This is one of two crossing levers in hand pliers, 200,000 a year; 950 N on its handle, 105 mm behind the pivot, becomes 4,500 N at a cutting edge 22 mm ahead. With the pivot at the origin, jaws towards +y, this handle at +x and the head 12 mm thick about z = 0, it holds a 7 mm rivet whose 60° tail cone is 8.5 mm wide at z = 6, and laps the other lever's 28 mm disc at z = 0. Closed, that lever has its cutting land on x = 0 (y 17.4 to 27, z −2.5 to −2.25), a bar hollow at y = 36.8, 0.6 mm tooth crests every 1.2 mm from y = 44.4, and rim notches, at least 2.5 mm wide, at 15° and 188° that must meet this lever's after 23° of opening, with a stop at 38°; a sleeve slides onto the handle along an arc centred at (−160, −101), ending at y = −141.

The 4,500 N cut calls for hard, tough steel, so the lever is forged in 42CrMo4, hardened in oil to 45 HRC and to 56 HRC at the edge. Forging adds 5° of draft and 1.2 mm of stock on machined faces.

Its disc takes the upper 6 mm of the head. Below it a recess of 14.25 mm radius clears the other disc, and widens to 16 mm at the jaw's root so that its foot can have a 1 mm radius where the steel is in tension.

Teeth, hollow, rim and notches are broached straight through. The notches lie at 165° and −8°, where the other lever's arrive after 23°. The cutting edge is a 65° wedge, 0.15 mm proud of the jaw face, so that the edges meet before the teeth.

The tang follows the sleeve's arc and tapers as the bending moment falls. At its front, 10.1 × 9.6 mm, stress is 950 × 67 / 125 mm³ = 510 MPa.

The model, in build123d:

```python
"""Upper half."""

from functools import cache
from math import cos, radians, sin, sqrt, tan
from build123d import *

UPPER, LOWER = 1, -1  # the face of each half in which its cutter pocket lies
head_t = 12
tip, cheek, heel = (-3.2, 59), (-17.3, 26), (-16.2, 4)  # corners of the jaw's back
tip_r, cheek_r = 2, 8
taper_y = 10
nose_taper = 1.2  # degrees a face
facet = ((-15.8, 10, 6), (-17, 26, 2), (-7.3, 48.5, 5.2))  # corners of the bevel on the jaw's back
draft, pocket_draft, panel_draft = 5, 7, 10
stock = 1.2  # on the forging's machined faces, less the draft
die_r, die_fillet_r = 1.2, 3  # the forging's outer and inner corners
disc_r, rim_gap = 14, 0.25
foot_r = 0.2  # of the recess's wall, within the gap, so that the shear notches keep their sharp lips
relief_d, relief_r = 10, 1  # the recess widens for a larger radius at that foot, where jaw and shoulder are in tension
reliefs = {UPPER: [(92, 2), (-20, 1.1)],  # angle, and gap to the other half's rim
           LOWER: [(92, 1.3), (-20, 1.1)]}  # against cracks in the quench
undercut_angle, undercut_gap, undercut_depth = -80, 0.3, 0.8  # at the neck that radius is sunk into the lap
neck_x = 3  # where the rim runs into the neck
web = [(-1, -12), (3.5, -21), (6, -21), (6, -12)]  # forged stock in that corner, for the broach to cut its radius from
root_r, shoulder_r = 1.5, 2  # from the rim into jaw and neck, and from the shear notch into the shoulder
notch_w, notch_root_r = 2.5, 12.3
heel_angle = 165  # of the shear notch under the jaw's heel
shear_opening, opening = 23, 38  # where the notches line up, and where heels meet shoulders
panel_r, panel_w, panel_depth = 8.3, 4.3, 1.6
panel_corner_r = 1  # rounded for the die
panel_axis, panel_spans = 97, (164, 84)
jaw_gap, root_gap = 0.3, 0.7
tooth_pitch, tooth_h, tooth_count, teeth_y = 1.2, 0.6, 12, 43.8
pipe_y, groove_r = 36.8, 0.5
pipe_teeth = [(0.2, 6.2), (2.4, 5.5), (1.8, 3.6), (4, 3.2), (3.3, 1.3), (5, 0)]  # a quarter of the oval
pocket_y, pocket_d, floor_r = 22.2, 11.8, 1.5
edge_land = 0.25
edge_length = 9.6  # it stands proud of the jaw, so that nothing but the edges butts
edge_from, edge_to = pocket_y - edge_length / 2, pocket_y + edge_length / 2
edge_depth = 2.5  # behind the middle plane
floor_angle, edge_angle = 20, 45  # the cutter's milled and ground bevels
bevel_from = {UPPER: disc_r - stock, LOWER: edge_from - 1}  # the back bevel starts in the recess, or short of the disc
bevel_to = pipe_y - pipe_teeth[3][1]  # and runs out in the pipe grip
neck_rows = [(-2, 3, 16.5, 8.6, 0.8), (-14, 3, 16, 7.9, 0.8), (-26, 4, 17, 5.8, 1.3)]
bow_centre = (-160, -101)
tang_rows = [(-38, 180.4, 190.5, 4.8, 2.8), (-50, 180.6, 190.3, 4.7, 2.8), (-62, 181, 190.1, 4.6, 2.8), (-74, 181.4, 189.9, 4.5, 2.7),
             (-86, 181.6, 189.5, 4.4, 2.7), (-98, 181.7, 189.2, 4.3, 2.7), (-110, 181.8, 188.9, 4.2, 2.6), (-122, 182, 188.7, 4.1, 2.5),
             (-134, 182.4, 188.6, 4, 2.4), (-146, 183, 188.5, 3.8, 2.2)]
shoulder_y = -3  # as forged
tang_end, tang_end_draft = -141, 20
upset_d = 8.5
rivet_d, head_d, sink_angle = 7, 9.5, 60
sink_d = {UPPER: upset_d, LOWER: head_d}


def slope(angle):
    return tan(radians(angle))


def ray(angle, along, aside=0):
    """A point so far along a ray from the rivet, and so far to its left."""
    return Vector(along, aside).rotate(Axis.Z, angle)


def on_bow(radius, y):
    """The x at which an arc about the tang's centre passes y."""
    return bow_centre[0] + sqrt(radius ** 2 - (y - bow_centre[1]) ** 2)


def nose_plane(face):
    """The tapered face of the nose, on top (1) or underneath (-1)."""
    return Plane((0, taper_y, face * head_t / 2), z_dir=(0, slope(nose_taper), face))


@cache
def handle_blank(end=tang_end):
    """Neck and tang as forged."""
    half = head_t / 2 + stock
    with BuildPart() as handle:
        for y, inner, outer, h, r in neck_rows + [(y, on_bow(a, y), on_bow(b, y), h, r) for y, a, b, h, r in tang_rows]:
            lean = h * slope(draft)
            with BuildSketch(Plane.XZ.offset(-y)) as section:
                Polygon((inner, 0), (inner + lean, -h), (outer - lean, -h), (outer, 0), (outer - lean, h), (inner + lean, h), align=None)
                fillet([v for v in section.vertices() if abs(v.Y) > h / 2], r)
        loft()
        front, rear = shoulder_y - half * slope(draft), end + half * slope(tang_end_draft)
        with BuildSketch(Plane.YZ):
            Polygon((shoulder_y, 0), (front, half), (rear, half), (end, 0), (rear, -half), (front, -half), align=None)
        extrude(amount=handle.part.bounding_box().max.X + stock, mode=Mode.INTERSECT)
    return handle.part


@cache
def cutter_pocket(side, over=0):
    """The round pocket over the cutter. Its floor slopes down to the edge; over leaves stock on it."""
    with BuildPart() as pocket:
        with BuildSketch(Plane.XY.offset(head_t)):
            with Locations((0, pocket_y)):
                Circle(pocket_d / 2 + head_t / 2 * slope(pocket_draft))
        extrude(amount=-2 * head_t, taper=pocket_draft)
        split(bisect_by=Plane((0, 0, edge_land - edge_depth + over), z_dir=(slope(floor_angle), 0, 1)))
        fillet(pocket.faces().sort_by(Axis.Z)[0].edges(), floor_r)
    return pocket.part if side == UPPER else pocket.part.mirror(Plane.XY)


@cache
def make_forging(side):
    half = head_t / 2 + stock
    with BuildPart() as forging:
        # Jaw, with a facet on each side of its back
        with BuildSketch() as jaw:
            Polygon((stock, heel[1]), (stock, tip[1]), tip, cheek, heel, align=None)
            fillet(jaw.vertices().sort_by(Axis.X)[1:], tip_r)
            fillet(jaw.vertices().sort_by(Axis.X)[0], cheek_r)
        extrude(amount=half, both=True, taper=draft)
        fillet(forging.faces().filter_by(Plane.XY).edges(), die_r)
        for face in (1, -1):
            a, b, c = (Vector(x, y, face * z) for x, y, z in facet)
            split(bisect_by=Plane(a, z_dir=(c - a).cross(b - a) * face), keep=Keep.BOTTOM)
        add(handle_blank())
        # Room for the other half's disc, then this half's own disc
        room_r, rim_r = disc_r - stock / 2, disc_r + stock
        with BuildSketch(Plane.XZ) as room:
            foot, mouth = (room_r - (half - stock) * slope(pocket_draft), -stock), (room_r, -half)
            Polygon((0, -stock), (0, -head_t), (rim_r, -head_t), (rim_r, -half), mouth, foot, align=None)
            for corner, r in ((foot, die_fillet_r), (mouth, die_r)):
                fillet(room.vertices().sort_by_distance(corner)[0], r)
        revolve(axis=Axis.Z, mode=Mode.SUBTRACT)
        with BuildSketch(Plane.XZ) as disc:
            corners = [(rim_r - abs(z) * slope(draft), z) for z in (-stock, half)]
            Polygon((0, -stock), corners[0], (rim_r, 0), corners[1], (0, half), align=None)
            fillet([disc.vertices().sort_by_distance(corner)[0] for corner in corners], die_r)
        revolve(axis=Axis.Z)
        # Web between disc and neck
        for face, height in ((1, half), (-1, stock)):
            with BuildSketch():
                Polygon(*web, align=None)
            extrude(amount=height, dir=(0, 0, face), taper=draft)
        # Sunk panels round the rivet
        floor = Plane.XY.offset(head_t / 2 - panel_depth)
        for middle, span in zip((panel_axis, panel_axis + 180), panel_spans):
            with BuildSketch(floor):
                with BuildLine():
                    CenterArc((0, 0), panel_r, middle - span / 2, span)
                trace(line_width=panel_w)
            extrude(amount=2 * panel_depth, dir=(0, 0, 1), taper=-panel_draft, mode=Mode.SUBTRACT)
        fillet(forging.faces().filter_by(lambda f: f.is_coplanar(floor)).edges(), panel_corner_r)
        add(cutter_pocket(side, stock), mode=Mode.SUBTRACT)
    return forging.part


def front_profile(side, over=0):
    """Broached off a half: cutter, pipe grip, meshing teeth, shoulder, shear notch and rim. over leaves stock on the edge."""
    flat, root, clear = -jaw_gap / 2, -root_gap / 2, disc_r + 6
    jaw_root = (root, sqrt(disc_r ** 2 - root ** 2))
    cutter = [(root, edge_from), (over, edge_from), (over, edge_to), (flat, edge_to)]
    pipe = [(-x, pipe_y - y) for x, y in pipe_teeth] + [(-x, pipe_y + y) for x, y in pipe_teeth[-2::-1]]
    teeth = [(flat + side * (-1) ** k * tooth_h / 2, teeth_y + k * tooth_pitch / 2) for k in range(2 * tooth_count)]
    nose = [(flat, teeth_y + tooth_count * tooth_pitch), (flat, tip[1] + stock), (clear, tip[1] + stock)]
    turn, aside = radians(opening - shear_opening), notch_w / 2
    shoulder = [ray(180 - heel_angle - opening, r, aside) for r in (clear, (notch_root_r - aside * sin(turn)) / cos(turn))]
    notch = [ray(180 - heel_angle - shear_opening, r, aside) for r in (notch_root_r, sqrt(disc_r ** 2 - aside ** 2))]
    with BuildSketch() as profile:
        with BuildLine():
            Polyline(jaw_root, *cutter, *pipe, *teeth, *nose, *shoulder, *notch)
            RadiusArc(jaw_root, notch[1], disc_r)
        make_face()
        for corners, r in ((pipe[1::2], groove_r), ([jaw_root], root_r), ([shoulder[1]], shoulder_r), ([notch[0]], aside)):
            fillet([profile.vertices().sort_by_distance(corner)[0] for corner in corners], r)
    return profile.sketch


def rear_profile():
    """Broached off a half: the heel and its shear notch, then the rim and the neck's inner side, until that curves away."""
    clear, behind = disc_r + 6, neck_rows[-1][0]
    heel_face = [ray(heel_angle, r, -notch_w / 2) for r in (notch_root_r, clear)]
    with BuildSketch() as profile:
        with BuildLine():
            Polyline(*heel_face, (-clear, behind), (neck_x, behind), (neck_x, 0), close=True)
        make_face()
        Circle(disc_r, mode=Mode.SUBTRACT)
        fillet(profile.vertices().sort_by_distance((neck_x, -disc_r))[0], root_r)
        with Locations(ray(heel_angle, notch_root_r + notch_w)):
            SlotOverall(2 * notch_w, notch_w, rotation=heel_angle)
    return profile.sketch


def relief_places(side):
    undercut = ray(undercut_angle, disc_r + undercut_gap - relief_d / 2) + (0, 0, undercut_depth)
    return [*(ray(angle, disc_r + gap - relief_d / 2) for angle, gap in reliefs[side]), undercut]


def recess(place, d, corner_r):
    """A round cut down to the lap, with a radius at the foot of its wall."""
    with BuildPart() as cut:
        with Locations(place):
            Cylinder(d / 2, head_t, align=(Align.CENTER, Align.CENTER, Align.MAX))
        fillet(cut.edges().sort_by(Axis.Z)[-1], corner_r)
    return cut.part


side = UPPER

with BuildPart() as half:
    add(make_forging(side))
    # Ground faces
    for face in (1, -1):
        split(bisect_by=Plane((0, 0, face * head_t / 2), z_dir=(0, 0, face)), keep=Keep.BOTTOM)
        split(bisect_by=nose_plane(face), keep=Keep.BOTTOM)
    # Teeth, rim, notches and stops
    for profile in (front_profile(side), rear_profile()):
        extrude(profile, amount=head_t, both=True, mode=Mode.SUBTRACT)
    # Lap
    add(recess((0, 0), 2 * (disc_r + rim_gap), foot_r), mode=Mode.SUBTRACT)
    for place in relief_places(side):
        add(recess(place, relief_d, relief_r), mode=Mode.SUBTRACT)
    # The pocket's floor, milled so that the two edges meet
    add(cutter_pocket(side), mode=Mode.SUBTRACT)
    # Back bevel of the cutter
    edge_z, back_z = -side * edge_depth, -side * head_t / 2
    with BuildSketch(Plane.XZ.offset(-bevel_from[side])):
        with BuildLine():
            Polyline((0, edge_z), (0, back_z), (-abs(back_z - edge_z) / slope(edge_angle), back_z), close=True)
        make_face()
    extrude(amount=bevel_to - bevel_from[side], dir=(0, 1, 0), mode=Mode.SUBTRACT)
    # Rivet hole
    with Locations((0, 0, head_t / 2)):
        CounterSinkHole(rivet_d / 2, sink_d[side] / 2, counter_sink_angle=sink_angle)

result = half.part
```
